Behind a robot's front hatch sit an infrared depth camera and two infrared drop sensors. They need a window that lets them see out while people can't see in.

- The hatch is 1.21 mm steel with an opening 291 × 25, corner radius 5. The window fills it and lies flush with the hatch's face.
- The camera's front stands 4.8 behind the sheet's back face.
- Behind the sheet, a field of 350 × 55 round the opening is free.
- The hatch is lifted off by hand for service and may be put down on its face. The window must not push inward or fall out.
- The surface is wiped daily.
- One per robot, 150 a year.

I choose dark acrylic that passes infrared: it hides the sensors, and needs no separate filter. A plain strip set into the opening would have only a 1.21 mm edge to bond to, so the window is stepped.

It is cut by laser from 3 mm sheet, 303 × 37. A router then takes a step round the front and leaves a raised face of 290.4 × 24.4. That face stands 1.71 proud of the flange, the hatch's own 1.21 and 0.5 for the tape, with a 0.3 gap all round.

A step of 1.21 would bring the face flush only with nothing between flange and steel. Acrylic grows more than steel, by about 0.5 over the window's length for 30 °C of warming, so the bond must be elastic: acrylic foam tape, 0.5 thick. That would sink the face 0.5 below the hatch's, so the step is deeper by as much, and the face lies flush on its tape.

The flange behind is 1.29 thick and laps the steel by 6 on every side. It takes the adhesive, and its back stays 3 clear of the camera. A push from outside loads the bond, so the lap runs the whole way round. The corners follow the opening's at an even distance.

The model, in CadQuery:

```python
"""Sensor window. Dark acrylic that passes the depth camera's infrared; it is flush with the hatch, and its flange is bonded behind it with foam tape."""

import cadquery as cq

SKIN = 1.21
STRIP_W = 291
STRIP_H = 25
STRIP_LAP, STRIP_PLAY, STRIP_R = 6, 0.3, 5
WINDOW_T = 3
TAPE_T = 0.5  # acrylic foam tape between flange and hatch
STRIP_STEPS = [(STRIP_LAP, SKIN + TAPE_T - WINDOW_T), (-STRIP_PLAY, SKIN + TAPE_T)]  # how far flange and face reach past the hatch's opening, and their heights from the tape's back

pane = cq.Workplane("XY")
for reach, height in STRIP_STEPS:
    step = (
        cq.Workplane("XY", origin=(0, 0, -TAPE_T))
        .rect(STRIP_W + 2 * reach, STRIP_H + 2 * reach)
        .extrude(height)
        .edges("|Z")
        .fillet(STRIP_R + reach)
    )
    pane = pane.add(step)

result = pane.combine()
```
